Inside an encoder, a glass code disc 26 mm across and 1 mm thick, with a 12 mm bore, must turn true with an 8.005 mm spindle at up to 3,000 rpm. This part joins the two. It rests against the inner ring of an 8 × 16 × 5 bearing, which sets its height and is about 10.5 mm across; the outer ring stands still. The disc's reading face has to lie 3.1 mm from the bearing, and the spindle ends 3.6 mm from it. The room round the disc is 44 mm wide. No dirt or rust may reach the glass. Each of 1,500 motors a year has one.

The disc must run true, so its seat and the bore are turned in one chucking. Stainless 303 cuts cleanly and does not rust beside the glass.

A nose 10 mm across and 0.8 mm high touches only the bearing's inner ring and lifts the rest clear of the outer one. Above it a 20 mm flange, 1.3 mm thick, puts the glass at 2.1 mm, so its reading face comes to 3.1 mm. The flange backs the disc from beneath and leaves the reading face free.

The disc sits on an 11.95 mm spigot, with 0.05 mm of play for epoxy. The spigot ends at 3.6 mm, level with the spindle. The bore is reamed to 8.03 mm for retaining compound; a press fit would risk pushing the bearing out of place. One chucking alone does not make the disc run true: the plays at bore and spigot can leave it 0.0125 + 0.025 = 0.0375 mm off centre, which at a radius of 11 mm misreads the angle by up to 0.2°. So once the hub is fast on the spindle, the disc is centred by its tracks under a microscope, turning the spindle, before the epoxy sets.

The model, in CadQuery:

```python
"""Disc hub."""

import cadquery as cq

GLUE_PLAY = 0.05  # on the diameter, for epoxy
SPINDLE_SHOULDER_D = 10
DISC_HUB_BORE = 8.03  # reamed, for retaining compound
DISC_HUB_D = 20
DISC_HUB_STEPS = (0.8, 2.1, 3.6)  # flange, disc seat, top
DISC = (12, 26, 1)

hub = (
    cq.Workplane("XY")
    .circle(SPINDLE_SHOULDER_D / 2)
    .extrude(DISC_HUB_STEPS[0])
    .faces(">Z")
    .workplane()
    .circle(DISC_HUB_D / 2)
    .extrude(DISC_HUB_STEPS[1] - DISC_HUB_STEPS[0])
    .faces(">Z")
    .workplane()
    .circle((DISC[0] - GLUE_PLAY) / 2)
    .extrude(DISC_HUB_STEPS[2] - DISC_HUB_STEPS[1])
    .faces(">Z")
    .workplane()
    .hole(DISC_HUB_BORE)
    .faces("<Z")
    .edges(cq.selectors.RadiusNthSelector(0))
    .chamfer(0.3)
)

result = hub
```
